One visible pocket is left in the front of the platform's left bearing boss, and it needs a neat cap.

Taking the boss's front face as datum, the pocket is 14 mm across and 3 mm deep, with a 0.4 mm chamfer round its mouth, concentric with a round boss of 22.6 mm whose edge is chamfered by 0.4 mm. The boss is black PETG. Nothing stands in front of it.

The cap swings with the platform, ±15°, and carries no load, but pupils will pick at it, so it should have no edge that a fingernail can catch easily. It never has to come off for repairs. Quantity: 100 a year.

With no load to carry, the cap only has to sit central and stay on. A pilot of 13.75 mm, 2.4 mm long, centres it in the pocket with 0.125 mm a side and stops 0.6 mm short of the floor, which leaves room for glue.

The visible disc is 20 mm across and 2 mm thick. It covers the pocket's chamfered mouth, 14.8 mm across, by 2.6 mm all round and stays inside the boss's flat face of 21.8 mm, so its edge is backed everywhere. A 0.5 mm chamfer takes off the outer corner.

It is printed in white PETG, the boss's own plastic, so one glue suits both. The face lies on the bed, which gives it an even surface, and the pilot rises from it without supports.

The part in FreeCAD (millimetres):

```python
"""Disc. Cap of the left boss, with a pilot; z = 0 is its seat."""

import FreeCAD as App
import Part
from FreeCAD import Vector

PLAY = 0.25  # between printed pieces
LEAD_IN = 0.4
DISC_D, DISC_T = 20, 2
DISC_SPIGOT, DISC_SPIGOT_L = 14, 2.4
Z = Vector(0, 0, 1)


def boss(at, way, d, length):
    return Part.makeCylinder(d / 2, length, at, way)


def rim(part, z):
    """The edges round a part's flat face at height z."""
    return [e for e in part.Edges if abs(e.CenterOfMass.z - z) < 1e-4]


spigot = boss(Vector(0, 0, 0), -Z, DISC_SPIGOT - PLAY, DISC_SPIGOT_L)
spigot = spigot.makeChamfer(LEAD_IN, rim(spigot, -DISC_SPIGOT_L))
disc = boss(Vector(0, 0, 0), Z, DISC_D, DISC_T)
disc = disc.makeChamfer(0.5, rim(disc, DISC_T))

result = disc.fuse(spigot).removeSplitter()
Part.show(result)
```
